A balancer can hangs between two iron horns on a robot's turret and rocks by up to 16° each way. One of these pins carries it on each side. The can is lifted in first, so the pin has to enter from outside.

From the horn's outer face, going inward: the horn has a 40 mm bore, 45 deep. Behind it sits a spherical plain bearing whose inner ball has a 35 mm bore and lies from 47.5 to 72.5. Round the bore, the horn's face is 96 mm across and has four M8 threads, 18 deep, on a circle of 72.

The balancer pulls with 40 kN, shared equally by both sides, and the load rises and falls with each move of the arm. Spatter and dust are all round. Two per robot make 3,000 a year.

Since it enters from outside, the pin gets a flange that closes the bore and takes the screws. The flange is 96 mm across, like the horn's face, and 10 mm thick, with four M8 heads sunk by 5 mm.

The shank is 40 mm in the horn and steps to 35 mm at 47 mm depth, just short of the ball. Each pin takes 20 kN at the ball's middle, 13 mm beyond that step. So the weakest section sees 260 N m over 4,210 mm³, or 62 MPa.

Both diameters are 0.04 mm under their bores, so the pin slides in by hand. The ball can then creep on it as the can rocks. That is why the pin is turned from 16MnCr5, and its journal case hardened to 60 HRC and ground: a hard skin over a tough core. The outer face also has four M8 threads on a circle of 26.

The part in build123d (millimetres):

```python
"""Trunnion pin. The horn's outer face is z = 0, and the shank goes inward from there, to -z."""

import math
from typing import NamedTuple
from build123d import *

WAYS = {"+X": (1, 0, 0), "-X": (-1, 0, 0), "+Y": (0, 1, 0), "-Y": (0, -1, 0), "+Z": (0, 0, 1), "-Z": (0, 0, -1)}
ACROSS = {"+X": "+Y", "-X": "-Y", "+Y": "-X", "-Y": "+X", "+Z": "+X", "-Z": "+X"}
CUT = Mode.SUBTRACT


def polar(r, angle):
    return r * math.cos(math.radians(angle)), r * math.sin(math.radians(angle))


LUG_FRONT, LUG_BACK = 128, 113  # degrees, like HEAD_STOP: for slanted cuts on other parts; this pin has none
HEAD_STOP = -34
SLANTS = {name: (0, *polar(1, angle)) for name, angle in (("ahead", LUG_FRONT + 90), ("back", LUG_BACK - 90), ("up", HEAD_STOP + 90))}


def direction(way):
    return WAYS.get(way) or SLANTS[way]


def facing(way, x=0, y=0, z=0):
    return Plane((x, y, z), x_dir=WAYS[ACROSS.get(way, "+X")], z_dir=direction(way))


def ring(d, count):
    return [polar(d / 2, (k + 0.5) * 360 / count) for k in range(count)]


def on(plane, points=((0, 0),), height=0):
    return [tuple(plane.from_local_coords((u, v, height))) for u, v in points]


class Cut(NamedTuple):
    """A machined feature whose mouths lie at these points and look that way.
    face: stock taken off a round face; flat: off a square one; seat: a bore that fits, with a lead-in; bore: one without; spigot: a pilot left standing;
    hole; sink: a counterbore; groove: for an O-ring, in a face; recess: for a circlip, in a bore; back: stock off the far side of a flange; tap; ream;
    flank: a straight wall, so long, that the side of a cutter leaves."""

    kind: str
    way: str
    at: list
    d: float
    depth: float = 0
    cored: float = 0
    looks: str = ""
    drilled: float = 0


STOCK = 3
LEAD = 0.6
EDGE_BREAK = 0.3  # cut edges that a hand meets are broken so much in the program, or tumbled
PITCH = {3: 0.5, 4: 0.7, 5: 0.8, 6: 1, 8: 1.25, 10: 1.5, 12: 1.75, 16: 2, 20: 2.5, 24: 2}  # M24 is fine
CORE = {3: 2.5, 4: 3.3, 5: 4.2, 6: 5, 8: 6.8, 10: 8.5, 12: 10.2, 16: 14, 20: 17.5, 24: 22}
CLEAR = {3: 3.4, 4: 4.5, 5: 5.5, 6: 6.6, 8: 9, 10: 11, 12: 13.5, 16: 17.5, 20: 22}
SINK = {5: 10, 6: 11, 8: 14, 10: 18, 12: 20, 16: 26}
HORN_EYE = 96
TRUNNION_HOLES = ring(72, 4)
TRUNNION_PIN = [(0, -72), (16.5, -72), (17.48, -70), (17.48, -47), (19.4, -47), (19.98, -46), (19.98, 0), (HORN_EYE / 2 - EDGE_BREAK, 0),
                (HORN_EYE / 2, EDGE_BREAK), (HORN_EYE / 2, 9.4), (HORN_EYE / 2 - 0.6, 10), (0, 10)]
TRUNNION_CUTS = [Cut("sink", "+Z", on(Plane.XY, TRUNNION_HOLES, 10), SINK[8], 5), Cut("hole", "+Z", on(Plane.XY, TRUNNION_HOLES, 5), CLEAR[8], 7),
                 Cut("tap", "+Z", on(Plane.XY, ring(26, 4), 10), 8, 12)]


def across(axis, at):
    """The plane square to an axis; outlines on it are (y, z), (x, z) or (x, y)."""
    return {"X": Plane.YZ.offset(at), "Y": Plane.XZ.offset(-at), "Z": Plane.XY.offset(at)}[axis]


def prism(axis, start, end, outline, mode=Mode.ADD, r=0):
    with BuildSketch(across(axis, start)) as section:
        Polygon(*outline, align=None)
        if r:
            fillet(section.vertices(), r)
    extrude(section.sketch, end - start, dir=WAYS["+" + axis], mode=mode)


def disc(axis, start, end, d, centres=((0, 0),), mode=Mode.ADD, bore=0):
    with BuildSketch(across(axis, start)) as section:
        with Locations(*centres):
            Circle(d / 2)
            if bore:
                Circle(bore / 2, mode=CUT)
    extrude(section.sketch, end - start, dir=WAYS["+" + axis], mode=mode)


def slot(axis, start, end, size, centres, turn=0, mode=Mode.ADD):
    with BuildSketch(across(axis, start)) as section:
        with Locations(*centres):
            SlotOverall(*size, rotation=turn)
    extrude(section.sketch, end - start, dir=WAYS["+" + axis], mode=mode)


def block(x0, x1, y0, y1, z0, z1, mode=Mode.ADD, r=0):
    prism("Z", z0, z1, [(x0, y0), (x1, y0), (x1, y1), (x0, y1)], mode, r)


def turned(axis, profile, mode=Mode.ADD, centre=(0, 0, 0)):
    """A profile of (radius, place along the axis), revolved."""
    along, out = Vector(WAYS["+" + axis]), Vector(WAYS["+Y" if axis == "Z" else "-Z"])
    with BuildSketch(Plane(centre, x_dir=out, z_dir=out.cross(along))) as section:
        Polygon(*profile, align=None)
    revolve(section.sketch.faces(), Axis(centre, along), mode=mode)


def drill_point(d, angle=140):
    return d / 2 / math.tan(math.radians(angle / 2))


def drilled_depth(cut):
    return cut.drilled or cut.depth + (2 * PITCH[cut.d] if cut.kind == "tap" else 1 if cut.kind == "ream" else 0)


def cutter(cut, angle):
    """What one feature takes away, with its mouth on z = 0."""
    r, depth, inner = cut.d / 2, cut.depth, cut.cored / 2
    with BuildPart() as tool:
        if cut.kind == "flat":
            block(-r, r, -r, r, 0, STOCK + 1, r=10)
        elif cut.kind == "face":
            disc("Z", 0, STOCK + 1, cut.d, bore=cut.cored)
        elif cut.kind == "spigot":
            turned("Z", [(inner - LEAD, 0), (inner, -LEAD), (inner, -depth), (r, -depth), (r, 0)])
        elif cut.kind == "seat":
            turned("Z", [(0, 0), (r + LEAD, 0), (r, -LEAD), (r, -depth), (0, -depth)])
        elif cut.kind in ("sink", "bore", "recess"):
            disc("Z", -depth, 0, cut.d)
        elif cut.kind == "flank":
            out = facing(cut.way).to_local_coords(Vector(direction(cut.looks)))
            slot("Z", -depth, STOCK, (cut.d + 20, 20), [(10 * out.X, 10 * out.Y)], math.degrees(math.atan2(out.X, -out.Y)))
        elif cut.kind in ("groove", "back"):
            disc("Z", -depth, 0, cut.d, bore=cut.cored)
        else:
            drill = CORE[cut.d] if cut.kind == "tap" else cut.d - 0.5 * (cut.kind == "ream")
            turned("Z", [(0, 0), (drill / 2, 0), (drill / 2, -drilled_depth(cut)), (0, -drilled_depth(cut) - drill_point(drill, angle))])
            disc("Z", -depth, 0, cut.d)
    return tool.part


def machine(cuts, angle=140):
    for cut in cuts:
        tool = cutter(cut, angle).solid()
        add([tool.moved(facing(cut.way, *at).location) for at in cut.at], mode=CUT)


profile = TRUNNION_PIN
cuts = TRUNNION_CUTS

with BuildPart() as part:
    turned("Z", profile)
    machine(cuts)

result = part.part
```
